The core and coils of an oil-filled transformer, about 430 kg, are lifted in and out of the tank with its cover. Four hangers link the cover to two steel clamps, one on each side of the core, with two hangers to each. Heights run down from the cover's underside.

- The cover is flat steel, 6 mm thick, and must not be pierced.
- Each clamp's upper flange is 190 mm down and 4 mm thick, with a 13.5 mm hole for each of its two hangers.
- That height must be adjustable by 6 mm either way, to suit each tank's measured depth, and then locked.
- Assume that two hangers carry everything at twice the weight: 4.2 kN each.
- The edge of an insulating board passes 17 mm from one hanger's axis.
- Mineral oil, up to 100 °C.
- The yearly need is 1,600.

The height has to be set on a thread, so the lower end is an M12 stud with one nut above the clamp's flange and one below. The upper end is a plain 20 mm bar, welded to the cover's underside so that no hole is needed.

The bar is 168 mm long and ends 22 mm above the flange. The upper nut takes 10.8 mm of that, which leaves 11 mm for the 6 mm of setting. The stud is 48 mm long. Flange, spring washer and lower nut end about 40 mm below the shoulder, so 8 mm remains for setting the other way.

S235 welds to the cover and is strong enough: 4,200 N on the thread's 84 mm² is 50 MPa. Turning bar and stud from one piece avoids a second joint in the lifting path. The thread is masked when the cover is painted.

CAD program (CadQuery, mm):

```python
"""Hanger."""

import cadquery as cq

BASE_H = 90
FOOT_H = 42
FLOOR_T = 4
PAN_H = 66
FLOOR_Z = BASE_H + FOOT_H
PAN_Z = FLOOR_Z + FLOOR_T
WALL_Z = PAN_Z + PAN_H
WALL_H = 780
RIM_Z = WALL_Z + WALL_H
RIM_T = 8
GASKET_GAP = 6
COVER_Z = RIM_Z + RIM_T + GASKET_GAP
PACKETS = [(135, 52), (120, 81), (105, 100), (85, 117), (70, 126), (55, 134)]  # strip width, stack over it
CORE_W = PACKETS[0][0]
WINDOW_H = 405
LOWER_YOKE_Z = 221
YOKE_SPAN = WINDOW_H + CORE_W
YOKE_Z = [LOWER_YOKE_Z, LOWER_YOKE_Z + YOKE_SPAN]
CLAMP_H = 90
CLAMP_TOP = YOKE_Z[1] + CLAMP_H / 2
HANGER_D = 20
HANGER_L = COVER_Z - CLAMP_TOP - 22
HANGER_STUD_L = 48


def make_hanger():
    """Welded under the cover; its M12 stud carries the upper clamp between two nuts, which are set to the tank's measured depth, 6 either way. z = 0 is the shoulder between bar and stud, 168 below the cover's underside, and z points up."""
    return (
        cq.Workplane("XY")
        .circle(HANGER_D / 2)
        .extrude(HANGER_L)
        .faces("<Z")
        .workplane()
        .circle(6)
        .extrude(HANGER_STUD_L)
        .faces("<Z")
        .chamfer(1)
    )


result = make_hanger()
```
